Behind the tube of a pool cleaner, the round foot is open from above, and this piece closes it, continuing the front half, a low dome 164 mm across whose edge runs through (11, 33), (21, 56) and (40, 76) mm, mirrored, with x forward from the foot's centre. That dome stands 51 mm over the floor at its centre, with a crown of 460 mm radius, a rim rounded to 4 mm and a skirt that ends at 32 mm and is drafted by 1.5°. It slides in from behind under the body, whose lower edge is 49.6 mm over the floor, and over a foot pad 131 mm across flats and 37 mm high, round a leaning tube 58 mm wide. Inside the front half stand two upright ribs at x = 38.5, 1.1 mm thick, from 43 mm out to each side, and the body's tail has its inner face at x = −46; the piece must stay on by itself, come off with a pull because nobody can reach inside, and stand sun and chlorine, 30,000 times a year.

Nobody can get a finger to the fastening, so it has to release by itself under a firm pull. Two tongues, 1.8 mm thick, run forward along the inside at 41 mm from the middle. Each hooks behind its rib with a 1.3 mm barb, of which 1.1 mm engages. The barb's back is ramped at 55° instead of square, so a pull lets it go. At the rear a small catch, 8 mm wide and ramped both ways, clicks in behind the tail.

The skin is ASA, 2.3 mm thick and down to 1.4 mm where it tucks under the body, and follows the front half's dome with a 0.2 mm gap at the seam. Its top is cut off at 49.4 mm, so it slides under the body with 0.2 mm to spare. A slot 60 mm wide, open toward the front, passes the tube.

The skirt ends at 32 mm, and the mould parts there. The tongues lie along the slide and need no side action.

The part in build123d (millimetres):

```python
"""Foot cover."""

import math
from build123d import *

DRAFT, CORE_DRAFT, SHUT_OFF = 1.5, 0.6, 3.5
SLOPE, CORE_SLOPE, SHUT_SLOPE = (math.tan(math.radians(angle)) for angle in (DRAFT, CORE_DRAFT, SHUT_OFF))
WALL = 2.3
DOME_R, DOME_Z, DOME_SPHERE, SKIRT_Z, DOME_EDGE, LAND_Z = 82, 51, 460, 32, 4, 49.4
SEAM = [(11, 33), (21, 56), (40, 76)]  # x, y
LAND_GAP = 0.2  # between the cover and the body's lower edge, and at the seam
SLOT_HALF, SLOT_BACK = 30, 43.5  # the cover's slot for the leaning tube
CLIP_Y, CLIP_T, CLIP_TOP, CLIP_ROOT, CLIP_TIP, CLIP_BARB = 41, 1.8, 43, -48, 46, 1.3  # side clips
CLIP_RAMP = 55  # degrees from the slide: the clips can't be reached, so a pull lets them go
CATCH_X = 38.5  # ribs in the front half that the clips hook behind
REAR_CATCH_W, REAR_CATCH = 8, [(-47.2, 48), (-47.2, 48.4), (-45.4, 50.2), (-45, 50.2), (-43.6, 48.8), (-43.6, 48)]  # x, z; it clicks in behind the tail, ramped both ways
RIB = 1.1
PAD_TOP = 37


def polygon(points):
    return Face(Wire.make_polygon([Vector(p) for p in points]))


def turned(profile):
    """A solid of revolution about z through the points (r, z)."""
    return Solid.revolve(polygon([(r, 0, z) for r, z in profile]), 360, Axis.Z)


def grown(outline, by):
    """A closed outline moved outward; by is one distance, or one for each point."""
    points = [Vector(p[0], p[1]) for p in outline]
    turn = math.copysign(1, sum(a.cross(b).Z for a, b in zip(points, points[1:] + points[:1])))
    moved = []
    for k, p in enumerate(points):
        a, b = (p - points[k - 1]).normalized(), (points[(k + 1) % len(points)] - p).normalized()
        out = Vector(a.Y + b.Y, -a.X - b.X) * (turn / (1 + a.dot(b)))
        moved.append(tuple(p + out * (by[k] if isinstance(by, list) else by))[:2])
    return moved


def drafted(outline, z0, z1, slope):
    """A prism on the outline at z0 that widens by slope toward z1."""
    return Solid.make_loft([Wire.make_polygon([(x, y, z) for x, y in grown(outline, slope * abs(z - z0))]) for z in (z0, z1)], ruled=True)


def dome(wall=0, bottom=SKIRT_Z):
    """The round foot, upright; with a wall, the room under it."""
    r = DOME_R - wall
    with BuildSketch(Plane.XZ) as section:
        Polygon((0, bottom), (r + SLOPE * (SKIRT_Z - bottom), bottom), (r - SLOPE * (DOME_Z + 1 - SKIRT_Z), DOME_Z + 1), (0, DOME_Z + 1), align=None)
        with Locations((0, DOME_Z - DOME_SPHERE)):
            Circle(DOME_SPHERE - wall, mode=Mode.INTERSECT)
        fillet(section.vertices().sort_by_distance((r, DOME_Z))[0], DOME_EDGE - wall)
    return Solid.revolve(section.sketch.face(), 360, Axis.Z)


def ahead_of_seam(gap):
    """All that lies on the front half's side of the seam across the foot."""
    a, b, c = [Vector(x + gap, y) for x, y in SEAM]
    a2, b2, c2 = [Vector(p.X, -p.Y) for p in (a, b, c)]
    rim = Wire([Edge.make_three_point_arc(c2, b2, a2), *Wire.make_polygon([a2, (a.X - 3, 0), a], close=False).edges(), Edge.make_three_point_arc(a, b, c), *Wire.make_polygon([c, (100, c.Y), (100, -c.Y), c2], close=False).edges()])
    return Solid.extrude(Face(rim), (0, 0, 2 * DOME_Z))


def behind(point, normal):
    """A block that lies beyond the plane through the point, on its normal's side."""
    return Plane(point, z_dir=normal) * Solid.make_box(900, 900, 200, Plane((-450, -450, 0)))


def clip_outline(side):
    """A side clip from above: a rib under the cover that runs on as a tongue with a barb."""
    outer, hook = CLIP_Y + CLIP_T, CATCH_X + RIB / 2 + LAND_GAP
    crest = hook + CLIP_BARB / math.tan(math.radians(CLIP_RAMP))
    return [(x, side * y) for x, y in [(CLIP_ROOT, CLIP_Y), (CLIP_TIP, CLIP_Y), (CLIP_TIP, outer - 0.5), (crest + 1, outer + CLIP_BARB), (crest, outer + CLIP_BARB), (hook, outer), (CLIP_ROOT, outer)]]


with BuildPart() as cover:
    add(dome())
    add(turned([(0, LAND_Z), (DOME_R, LAND_Z - DOME_R * CORE_SLOPE), (DOME_R, DOME_Z + 1), (0, DOME_Z + 1)]), mode=Mode.SUBTRACT)
    add(dome(WALL, SKIRT_Z - 2), mode=Mode.SUBTRACT)
    add(ahead_of_seam(-LAND_GAP), mode=Mode.SUBTRACT)
    with BuildSketch(Plane.XY.offset(CLIP_TOP)):
        Ellipse(SLOT_BACK, SLOT_HALF)
        Rectangle(DOME_R, 2 * SLOT_HALF, align=(Align.MIN, Align.CENTER))
    extrude(amount=DOME_Z, mode=Mode.SUBTRACT)
    for side in (1, -1):
        clip = drafted(clip_outline(side), PAD_TOP, DOME_Z, CORE_SLOPE) & dome(WALL / 2)
        add(clip - (ahead_of_seam(-LAND_GAP) & behind((0, 0, CLIP_TOP), (0, 0, 1))))
    with BuildSketch(Plane.XZ):
        Polygon(*REAR_CATCH, align=None)
    extrude(amount=REAR_CATCH_W / 2, both=True)

result = cover.part
```
